- Side post of a drone's camera frame. One stands at each side of the camera and carries an end of the tilt axis; the left one also holds the tilt servo.
- Datum: the tilt axis. Front and rear plates, 28 mm apart, are screwed to the post with M3 at 14 and 75 mm above it.
- A 5 mm journal turns in a 685 ball bearing, 5 × 11 × 5 mm, fitted from the camera's side. On the right, a 7 mm washer closes the journal from outside.
- On the right post, a video transmitter of 25 g is taped to the outer face. It covers the post's full width from 28 to 64 mm above the axis.
- Servo: case 40 × 20 mm, top 6 mm above its lugs, lug holes 48 × 10 mm apart. Its output is 35 mm above the axis, and the case's centre 10 mm higher.
- Load: 11 N of camera weight; 125 N at the teeth when the servo stalls.
- The floor is 74 mm below the axis.
- 800 a year.

Only the left post needs a servo, but I make both alike. That leaves one drawing and one spare, and in the right post the servo's window saves 13 g. The video transmitter's tape still finds a strip of metal on each side of the window, 270 mm² in all, which is enough for 25 g.

The post is milled from 6 mm 6061-T6, 28 mm wide to fill the space between the plates. With the lugs against the inner face, the servo's top is flush outside, where the gears run. The window leaves 3.8 mm of metal on each side.

Window and bearing seat are cut in one setting, but the servo has 0.2 mm of play each way in the window, and 0.08 mm too close already jams the gears. So the servo is slid until they turn freely with just a trace of backlash, and only then are its screws tightened. The seat is 11.02 mm across for retaining compound, with a 1 mm lip behind it. The lip's 9.5 mm hole clears the end washer.

M3 threads enter both long edges at 14 and 75 mm, below and above the window. Screwed there, post and plates form a stiff frame. The rounded foot ends 10 mm below the axis, well clear of the floor.

The model, in CadQuery:

```python
"""Upright, lying flat: the tilt axis is z, x points up, and z = 0 is the outer face, away from the camera."""

import cadquery as cq

M3 = 3
LEAD_IN = 0.3
PITCH_Z = 74
BLOCK_T, BLOCK_W, UPRIGHT_TOP = 6, 28, 153
BRIDGE_SCREW_Z = (88, 149)
EDGE_THREAD = 7
EDGE_DRILL = 8.5
HANGER_END = 10
PIVOT_BEARING = (5, 11, 5)
BEARING_LIP = 9.5
BOND_GAP = 0.02
BEARING_SEAT = PIVOT_BEARING[1] + BOND_GAP
PITCH = 1
MODULE = 1
WHEEL_TEETH = 42
PINION_TEETH = (17, 28)
GEAR_CENTRES = [MODULE * (WHEEL_TEETH + teeth) / 2 for teeth in PINION_TEETH]
SERVO = (40, 20, 25)
SERVO_HOLES = (48, 10)
SERVO_OFFSET = 10
SERVO_PLAY = 0.2
SERVO_CORNER = 2


def servo_holes(axis):
    """Where the servo's lugs are screwed, about the driven axis."""
    return [(GEAR_CENTRES[axis] + SERVO_OFFSET + i * SERVO_HOLES[0] / 2, j * SERVO_HOLES[1] / 2) for i in (-1, 1) for j in (-1, 1)]


def upright_threads():
    return [((z - PITCH_Z, side * BLOCK_W / 2, BLOCK_T / 2), (0, -side, 0)) for z in BRIDGE_SCREW_Z for side in (-1, 1)]


def bearing_block(outline, edge_threads, axis=None):
    """A plate with a bearing seat about z, tapped holes in its edges, and along +x the window for that axis's servo."""
    part = (
        cq.Workplane("XY")
        .placeSketch(outline)
        .extrude(BLOCK_T)
        .copyWorkplane(cq.Workplane("XY", origin=(0, 0, BLOCK_T)))
        .cboreHole(BEARING_LIP, BEARING_SEAT, PIVOT_BEARING[2])
    )
    part = part.faces(">Z").edges(cq.selectors.NearestToPointSelector((0, 0, BLOCK_T))).chamfer(LEAD_IN)
    if axis is not None:
        window = (
            cq.Sketch()
            .rect(SERVO[0] + 2 * SERVO_PLAY, SERVO[1] + 2 * SERVO_PLAY)
            .vertices()
            .fillet(SERVO_CORNER + SERVO_PLAY)
        )
        part = part.cut(
            cq.Workplane("XY", origin=(GEAR_CENTRES[axis] + SERVO_OFFSET, 0, 0)).placeSketch(window).extrude(BLOCK_T)
        )
        part = part.cut(cq.Workplane("XY").pushPoints(servo_holes(axis)).circle(M3 / 2).extrude(BLOCK_T))
    for at, along in edge_threads:
        edge = cq.Workplane(cq.Plane(origin=at, xDir=(1, 0, 0), normal=along))
        part = part.cut(edge.circle(M3 / 2).extrude(EDGE_THREAD))
        part = part.cut(edge.circle((M3 - 0.5) / 2).extrude(EDGE_DRILL))
    return part


outline = (
    cq.Sketch()
    .push([((UPRIGHT_TOP - PITCH_Z - HANGER_END) / 2, 0)])
    .rect(UPRIGHT_TOP - PITCH_Z + HANGER_END, BLOCK_W)
    .reset()
    .vertices("<X")
    .fillet(HANGER_END)
    .reset()
)

result = bearing_block(outline, upright_threads(), PITCH)
```
